A delivery robot's plastic skirt passes close outside each drive wheel, and a knee or trolley pushing on it with 200 N must not press it onto the tyre. Design the piece that stands between them. From the floor under the middle of the axle line, the tyre's outer face is at x = 190.5 and the hub reaches x = 193 within 24 mm of the axle, which is 82.5 mm up. The skirt's inside is at x = 206 beside the axle and 198.8 at y = ±175; a steel strap 18 mm wide hangs at x = 203.8 in the middle. Steel ledges with their tops at z = 99 offer M4 threads at x = 183, y = ±138 and ±170. Posts 16 mm thick stand on them at (176, ±154). 3,000 a year.

Only about 11 mm lies between hub and strap, so the guard is a flat bar seen from above, bridging the wheel from ledge to ledge. Laid flat, a 4 mm S235 plate resists the push across its width, where it is stiff. Laser cutting gives the whole shape without a fold.

Beside the hub the bar is 7.6 mm wide, from x = 196 to 203.6. That leaves 3 mm to the hub and 0.2 mm to the strap, so the strap bears on it early. With the ends held 276 mm apart, 200 N in the middle gives 200 × 276 / 8 = 6,900 N mm on 38.5 mm³, or 179 MPa. It bends about 0.7 mm, well short of the hub.

The ends widen to take two screws each and are notched round the posts. The outer edge draws in toward both ends, as the skirt does.

The model, in FreeCAD:

```python
"""Wheel guard. Bridges the wheel from ledge to ledge, so that a kick can't press the skirt onto it."""

import FreeCAD as App
import Part
from FreeCAD import Vector

HALF_W = 202
WALL = 3
SIDES = (1, -1)
BULGE = 7
CHASSIS_T = 4
CASTER_H = 95
LEDGE_TOP = CASTER_H + CHASSIS_T
POST_D = 16
LOWER_POSTS = [(s * 176, y) for y in (-154, 154) for s in SIDES]
GUARD_SCREWS = [(183, s * y) for y in (138, 170) for s in SIDES]
SHEET_T = 2
SEAM_STRAP_X = HALF_W + BULGE - WALL - 0.2 - SHEET_T


def plate(z, thickness, corners):
    """A polygon, extruded upward from z; a corner's third number is its radius."""
    points = [Vector(c[0], c[1], z) for c in corners]
    solid = Part.Face(Part.makePolygon(points + points[:1])).extrude(Vector(0, 0, thickness))
    for u, v, r in (c for c in corners if len(c) == 3):
        middle = Vector(u, v, z + thickness / 2)
        edges = [e for e in solid.Edges if e.CenterOfMass.distanceToPoint(middle) < 0.001]
        solid = solid.makeFillet(r, edges)
    return solid


def holes(z, d, at, depth):
    return [Part.makeCylinder(d / 2, depth, Vector(x, y, z)) for x, y in at]


outer = SEAM_STRAP_X - 0.2
half = [(outer, 30), (outer - 1.6, 92), (197, 178, 4), (176, 178, 4), (176, 130, 6), (194.5, 88, 20), (194.5, 40), (196, 25)]
guard = plate(LEDGE_TOP, CHASSIS_T, half + [(x, -y, *r) for x, y, *r in reversed(half)])
guard = guard.cut(holes(LEDGE_TOP, POST_D + 2, LOWER_POSTS, CHASSIS_T))
guard = guard.cut(holes(LEDGE_TOP, 4.5, GUARD_SCREWS, CHASSIS_T))

result = guard
Part.show(result)
```
